- Front frame of a small electrical cabinet, 30 a year.
- The cabinet's body is a 2 mm steel box, 440 wide and 310 high outside, open at the front. The frame closes its edge and stiffens it.
- A flat door of 428 x 298 lies centred on the frame and must overlap it all round.
- Two mounting rails, 396 mm long and loaded with units, go in through the opening from the front.
- The lock's cam turns behind the frame. Its tip reaches to 7 mm from the cabinet's side edge, at mid-height.
- Two hinge halves are welded to the frame on the other side.
- Indoor use, painted with the cabinet.

The longest thing that has to pass sets the opening. With a border of 20 mm all round it becomes 400 x 270, and a 396 mm rail goes straight in with 2 mm at each end.

The same 20 mm serves the door and lock. The door's edge lies 6 mm in from the outside, so it overlaps the frame by 14 mm. The cam's tip gets 13 mm of frame to hold behind.

I cut it in one piece from 2 mm DC01, the same thickness as the body, so that the edges weld evenly. One laser-cut ring stays flat and has no corner joints to grind, unlike four welded strips. It needs no bends or holes.

CAD program (build123d, mm):

```python
"""Cabinet rim."""

from build123d import *

CABINET_W = 440
CABINET_H = 310
CABINET_T = 2
CABINET_RIM = 20
CUT = Mode.SUBTRACT


def outline(points, plane=Plane.XY, corner=0):
    with BuildSketch(plane) as shape:
        with BuildLine():
            Polyline(*points, close=True)
        make_face()
        if corner:
            fillet(shape.vertices(), corner)
    return shape.sketch


def sweep_by(section, x=0, y=0, z=0, mode=Mode.ADD):
    way = Vector(x, y, z)
    extrude(section, amount=way.length, dir=way.normalized(), mode=mode)


def cabinet_panel(inset=0, mode=Mode.ADD):
    sweep_by(outline([(inset, inset), (CABINET_W - inset, inset), (CABINET_W - inset, CABINET_H - inset), (inset, CABINET_H - inset)], Plane.YZ, 2), x=CABINET_T, mode=mode)


with BuildPart() as part:
    cabinet_panel()
    cabinet_panel(CABINET_RIM, CUT)

result = part.part
```
